A handwheel tips a box on a crane gripper, and this fixed part holds it at chosen angles against 44 N m. All positions are from the tipping axis. An 8 mm sprung pin on the wheel travels at 160 mm radius, starting 20° above level at the front and climbing over the top. It must hold at steps of 12° or less through at least 115°. A dog opposite the pin, 20 mm wide and reaching from 28 to 38 mm radius, must be stopped at −2° and 130° of tipping. The part is fixed to the end of a bearing boss with a 40 mm spigot and to a 10 mm thick upright arm, whose toe reaches 28 mm above the axis. There is 9.5 mm between arm and wheel. 120 a year.

Only the upper sector is swept by the pin, so I cut a sector of 172 mm radius with a small round hub, from 8 mm S355. That leaves 1.5 mm to the wheel. Thirteen holes at 10.7° cover 128.4°. They are 8.6 mm wide, so the pin drops in easily, and each has 7.7 mm of steel outside it. The pin pushes with 44 / 0.16 = 275 N, only 4 MPa on the hole.

The bore centres on the spigot, and a slot for the arm's toe sets the angle. The holes are drilled after welding, from the bearing seat, so weld distortion doesn't shift them.

Below the bore the hub is cut back to 26 mm radius, and the two flanks of that recess stop the dog. At 33 mm radius 44 N m makes 1.3 kN, about 17 MPa on the flank. Two windows save weight and leave a 26 mm web in front of the arm for its welds.

The model, in CadQuery:

```python
"""Index disc."""

from math import acos, asin, atan2, cos, degrees, dist, hypot, radians, sin
import cadquery as cq


def polar(radius, angle, centre=(0, 0)):
    return centre[0] + radius * cos(radians(angle)), centre[1] + radius * sin(radians(angle))


ARM_T = 10
SMALL_EDGE = 0.3  # lead-ins on holes
WELD_PLAY = 0.2  # round a spigot, tab or bar in the hole or seat that locates it for welding
BOSS_SPIGOT_D = 40
TOE_TOP = 28  # above the axis; the arm's toe hooks behind the boss's shoulder and clocks the index disc
DISC_T, DISC_R, DISC_CORNER_R, DISC_MARGIN, DISC_HUB_R = 8, 172, 8, 12, 40
INDEX_R, INDEX_FIRST, INDEX_PITCH, INDEX_COUNT, INDEX_HOLE = 160, 20, 10.7, 13, 8.6
TIP_RANGE = (-2, 130)  # the stops lie just past the first and last hole; at 131 the jaw's lip would meet the arm
WINDOW_ARC, WINDOW_FOOT, WINDOW_TOP_R, WINDOW_TIP_R, WINDOW_TIP_ANGLE = (30, 15, 112), (41, 66, 28), 17, 8, 29
STOP_W, STOP_T, STOP_RADIUS, STOP_ROOM = 20, 10, 33, 2  # dog and recess that end the tipping


def band(*circles):
    """The outline of a band laid anticlockwise round circles (x, y, r); r < 0 is a hollow, r = 0 a corner."""
    spans = []
    for (ax, ay, ar), (bx, by, br) in zip(circles, circles[1:] + circles[:1]):
        side = degrees(atan2(by - ay, bx - ax) - acos(round((ar - br) / hypot(bx - ax, by - ay), 12)))
        spans.append((polar(ar, side, (ax, ay)), polar(br, side, (bx, by)), side))
    outline = cq.Workplane("XY").moveTo(*spans[-1][1])
    for (x, y, r), (_, _, before), (leaves, end, after) in zip(circles, spans[-1:] + spans, spans):
        if r:
            turn = (after - before) % 360 if r > 0 else -((before - after) % 360)
            outline = outline.threePointArc(polar(r, before + turn / 2, (x, y)), leaves)
        if dist(leaves, end) > 1e-6:
            outline = outline.lineTo(*end)
    return outline.close()


def tangent_inside(circle, radius, angle):
    """The circle that touches a larger one (x, y, r) from inside, at an angle."""
    return *polar(circle[2] - radius, angle, circle[:2]), radius


def both_sides(*half):
    """A right half, listed from the bottom up, and its mirror image."""
    return *half, *((-x, *rest) for x, *rest in reversed(half) if x)


INDEX_HOLES = [polar(INDEX_R, INDEX_FIRST + k * INDEX_PITCH) for k in range(INDEX_COUNT)]


def stop_recess():
    """The cut-back in the disc's hub in which the stop dog runs; its two flanks end the tipping."""
    half = (TIP_RANGE[1] - TIP_RANGE[0]) / 2
    flank = polar(STOP_W / 2, half + 90, polar(2 * STOP_RADIUS, half))
    apex = (-STOP_W / 2 / sin(radians(half)), 0)
    return (
        cq.Workplane("XY")
        .polyline([apex, (flank[0], -flank[1]), (2 * STOP_RADIUS, 0), flank])
        .close()
        .extrude(DISC_T)
        .rotate((0, 0, 0), (0, 0, 1), 180 + INDEX_FIRST + TIP_RANGE[0] + half)
        .cut(cq.Workplane("XY").circle(STOP_RADIUS - STOP_T / 2 - STOP_ROOM).extrude(DISC_T))
    )


rim = (0, 0, DISC_R)
horn = tangent_inside(rim, DISC_CORNER_R, INDEX_FIRST - degrees(asin((DISC_MARGIN - DISC_CORNER_R) / (DISC_R - DISC_CORNER_R))))
window = band(
    WINDOW_FOOT,
    tangent_inside(WINDOW_ARC, WINDOW_TIP_R, WINDOW_TIP_ANGLE),
    WINDOW_ARC,
    tangent_inside(WINDOW_ARC, WINDOW_TOP_R, 90),
).extrude(DISC_T)
spigot_hole = cq.Workplane("XY").circle((BOSS_SPIGOT_D + WELD_PLAY) / 2).extrude(DISC_T)
toe_slot = cq.Workplane("XY").box(ARM_T + WELD_PLAY, TOE_TOP + WELD_PLAY, DISC_T, centered=(True, False, False))

disc = (
    band(*both_sides((0, -DISC_MARGIN / cos(radians(INDEX_FIRST)), 0), horn, rim))
    .extrude(DISC_T)
    .union(cq.Workplane("XY").circle(DISC_HUB_R).extrude(DISC_T))
    .cut(window)
    .cut(window.mirror("YZ"))
    .cut(spigot_hole)
    .cut(toe_slot)
    .cut(stop_recess())
)

# the index holes, with a lead-in at both mouths
disc = disc.faces(">Z").workplane(origin=(0, 0, 0)).pushPoints(INDEX_HOLES).hole(INDEX_HOLE)
disc = disc.edges("%CIRCLE").edges(cq.selectors.RadiusNthSelector(0)).chamfer(SMALL_EDGE)

result = disc
```
